A robot's forearm turns about its own length on a reducer. This part joins the two, and supports a drive tube that passes through. Origin: the reducer's output face; x forward, in mm.

- Reducer output: Ø96, 6 proud of its case, with an opening of Ø35 in the middle; eight M6 on Ø72. Grease must not escape past this face.
- Reducer case: a mastering slot, 6 wide, in its rim, 45° up on the left as seen from behind. This part needs a slot that lines up with it at the joint's zero.
- Forearm: rear face at x = 19, bore Ø88, 6 deep; eight M6 threads on Ø112, turned by 22.5°, and a 5 mm dowel, 54 below the axis.
- Drive tube: Ø25, in a 6805 bearing (37 outside) at x = 12 to 19, with a seal (33 outside, 6 wide) behind it. The bearing's outer ring is held both ways.
- Outside at most Ø136, like the reducer.
- Once the reducer is in place, tools reach this part only down the forearm's bore.
- Torque 190 N m, bending 800 N m.
- 1,500 a year.

All the seats share one axis, so the hub is turned from a slug of 6061-T6, then drilled and reamed on the mill. Aluminium keeps weight off the elbow.

It is a disc of 128 mm and 23 mm thick. A 4 mm recess centres it on the reducer's output and leaves 2 mm to the case, which stands still. A 5 mm spigot centres the forearm.

Access decides the screws. The outer eight enter from the rear and are tightened on the bench. The inner eight have their heads at the front, where a long driver reaches them down the forearm. At 10 kN each these hold 8 × 10 × 0.12 × 36 = 346 N m by friction, against 190. Bending adds 4 × 800 / (8 × 0.072) = 5.6 kN to the worst one, less than its preload.

Inside, the bearing lies between a shoulder and a circlip, in a seat 0.022 mm tight. The lip seal sits behind it, and a shallow recess in the rear face takes an O-ring against the reducer, round its opening. A slot in the rim, 6 mm wide and 2 mm deep, meets the one in the reducer's case at the joint's zero.

The part in CadQuery (millimetres):

```python
"""Forearm hub. It stands on its rear rim, 4 mm behind the reducer's output face; z is forward, x to the left and y up."""

import cadquery as cq

LEAD_IN = 0.5
SLIP = 0.05  # off the shaft of a pilot or a keyed seat
WARM_SNUG = 0.022  # off the seat of the C3 bearing in the forearm's hub, which stays tight to 70 deg C
DOWEL_DEPTH = 9
ZERO_SLOT = (6, 2)  # width and depth of the mastering slot, which lines up with the one in the reducer's case at the joint's zero
HUB_X, HUB_D = (262, 285), 128
HUB_CIRCLIP = (39, 1.5, 33)
HUB_O_RING = (44.2, 1.6)
HUB_SEAL_X = 270
HUB_BEARING_X = 278
FOREARM_PILOT = 88
FOREARM_DOWEL_Z = -54  # a dowel clocks each of the forearm's flanges

HUB_T, HUB_SPIGOT = HUB_X[1] - HUB_X[0], 5
LENGTH = HUB_T + HUB_SPIGOT

rim = HUB_D / 2
spigot = (FOREARM_PILOT - SLIP) / 2
recess, recess_depth = 96 / 2, 4
o_ring, o_ring_end = HUB_O_RING[0] / 2, recess_depth + HUB_O_RING[1]
o_ring_lead = 0.3 * HUB_O_RING[1]
neck = 30 / 2
seal, seal_z = 33 / 2, HUB_SEAL_X - HUB_X[0]
bearing, bearing_z = (37 - WARM_SNUG) / 2, HUB_BEARING_X - HUB_X[0]
circlip, circlip_z = (37 + HUB_CIRCLIP[0] - 37 + 0) / 2, bearing_z + 7
circlip_end = circlip_z + HUB_CIRCLIP[1] + 0.1

profile = [
    # outside
    (rim - LEAD_IN, 0),
    (rim, LEAD_IN),
    (rim, HUB_T - LEAD_IN),
    (rim - LEAD_IN, HUB_T),
    (spigot, HUB_T),
    (spigot, LENGTH - LEAD_IN),
    (spigot - LEAD_IN, LENGTH),
    # the bearing's outer ring lies between a shoulder and a circlip
    (bearing + LEAD_IN, LENGTH),
    (bearing, LENGTH - LEAD_IN),
    (bearing, circlip_end),
    (circlip, circlip_end),
    (circlip, circlip_z),
    (bearing, circlip_z),
    (bearing, bearing_z),
    # shaft seal
    (seal + LEAD_IN, bearing_z),
    (seal, bearing_z - LEAD_IN),
    (seal, seal_z),
    (neck + LEAD_IN, seal_z),
    (neck, seal_z - LEAD_IN),
    (neck, o_ring_end + LEAD_IN),
    (neck + LEAD_IN, o_ring_end),
    # O-ring and the reducer's output
    (o_ring, o_ring_end),
    (o_ring, recess_depth + o_ring_lead),
    (o_ring + o_ring_lead, recess_depth),
    (recess, recess_depth),
    (recess, LEAD_IN),
    (recess + LEAD_IN, 0),
]
hub = cq.Workplane("XZ").polyline(profile).close().revolve(360, (0, 0), (0, 1))

# screws into the reducer's output
hub = (
    hub.faces(">Z")
    .workplane(origin=(0, 0, LENGTH))
    .polarArray(72 / 2, 0, 360, 8)
    .cboreHole(6.6, 11, 10)
)

# screws into the forearm's root, with their heads at the rear
hub = (
    hub.faces("<Z")
    .workplane(origin=(0, 0, 0))
    .polarArray(112 / 2, 22.5, 360, 8)
    .cboreHole(6.6, 11, HUB_T - 14)
)

dowel_hole = (
    cq.Workplane("XY", origin=(0, FOREARM_DOWEL_Z, HUB_T))
    .circle(5 / 2)
    .extrude(-DOWEL_DEPTH)
)

# a mastering slot that is milled from the rear into the rim
width, bite = ZERO_SLOT
length = 12
zero_slot = (
    cq.Workplane("XY")
    .center(rim + length / 2 - bite, 0)
    .slot2D(length, width)
    .extrude(8)
    .rotate((0, 0, 0), (0, 0, 1), 45)
)

result = hub.cut(dowel_hole).cut(zero_slot)
```
